- Purpose: carry the eye of a gas spring out to the side of an arm's elbow case, past a moving link.
- Datum: the case's outer face, z = 0, outwards.
- Case: a recess of 20 mm diameter, 1 mm deep, with an M8 thread in its floor.
- Spring eye: lined 12 mm bore, 10 mm wide, centred at z = 23. It must turn freely through about 77 degrees. An M8 washer of 16 mm diameter lies outside it.
- The link sweeps past between z = 2 and 10; stay within 21 mm diameter there.
- Spring force: up to 1.2 kN, across the axis.
- Indoors, dry.
- Two per robot, 200 a year.

The spring pushes sideways 23 mm from the case, which a bare M8 screw would take in bending. A stout sleeve takes it instead. Its 19.9 mm body stands 1 mm deep in the recess, so the side force goes into the case and the screw only clamps. At the case face the bending is 1,200 × 23 = 27,600 N mm, about 37 MPa.

At z = 17.8 it steps down to an 11.96 mm journal, 10.4 mm long. That is 0.4 mm more than the eye's width, so the washer tightens on the sleeve and the eye stays free.

With an 8.4 mm bore, the journal keeps only 57 mm² of wall. A 10 kN clamp load makes 176 MPa there, and the spring's side force, 5.2 mm from the step, adds about 49 MPa in bending, hence C45. One chucking turns and drills it from bar; it is parted off and faced.

CAD program (OpenSCAD, mm):

```openscad
// Long gas sleeve. Z runs outwards from the arm's middle, so the case's outer face, the brief's z = 0, lies at z = 20 here.

$fn = 96;

case_half = 20;
gas_x = 43;
gas_eye = 10;
gas_pin_d = 12;
gas_sleeve_d = 20;
gas_sleeve_bore = 8.4;
gas_pilot = 1;

module gas_sleeve(start, edge = 0.3) {
    bottom = start - gas_pilot;
    shoulder = gas_x - gas_eye / 2 - 0.2;
    top = gas_x + gas_eye / 2 + 0.2;
    body_r = (gas_sleeve_d - 0.1) / 2;
    pin_r = (gas_pin_d - 0.04) / 2;
    bore_r = gas_sleeve_bore / 2;

    // The half section, with a chamfer at each end and on the shoulder.
    rotate_extrude()
        polygon([
            [bore_r, bottom],
            [body_r - edge, bottom],
            [body_r, bottom + edge],
            [body_r, shoulder - edge],
            [body_r - edge, shoulder],
            [pin_r, shoulder],
            [pin_r, top - edge],
            [pin_r - edge, top],
            [bore_r, top]
        ]);
}

gas_sleeve(case_half);
```
